Two parallel plates at the front of a boom have long raised tails that hold the foot of a hydraulic cylinder between them. This part joins the tails at their free ends. The tails are 12 mm thick and 58 mm high, with their inner faces 100 mm apart.

Measured from the ends of the tails, the cylinder's foot pin lies 65 mm in, and its eye has a radius of 28 mm and swings slightly. The cylinder pulls with up to 80 kN, which presses both tails lengthwise over the 445 mm between their root and the pin. They must not bow sideways. 200 machines a year each need one, for work on open sites.

The danger is buckling. A free tail, even with a rigid root, would give way sideways at π² x 210000 x 8352 / 890² = 22 kN, and it gets 40. Joining the ends stiffly makes both tails bend in an S, which raises the limit nearly threefold, to about 60 kN.

The tie must therefore be stiff in itself and fully welded. It is a 12 mm S355 plate, laser-cut, 100 mm long to fit between the tails. Its height of 46 mm leaves 6 mm of tail above and below for the weld. It stands flush with the tails' ends, which keeps 25 mm between it and the cylinder's eye. It needs no holes and is powder-coated with the boom.

The part in FreeCAD (millimetres):

```python
"""Nose tie. Closes the tails of the nose plates behind the tilt cylinder."""

import FreeCAD as App
import Part
from FreeCAD import Vector

INNER_Y = 50
NOSE_T = 12
BRACKET_H = 58


def block(size, place=(0, 0, 0)):
    """A block that stands on a place."""
    corner = Vector(*place) - Vector(size[0] / 2, size[1] / 2, 0)
    return Part.makeBox(*size, corner)


tie = block((2 * INNER_Y, BRACKET_H - NOSE_T, NOSE_T))

result = tie
Part.show(result)
```
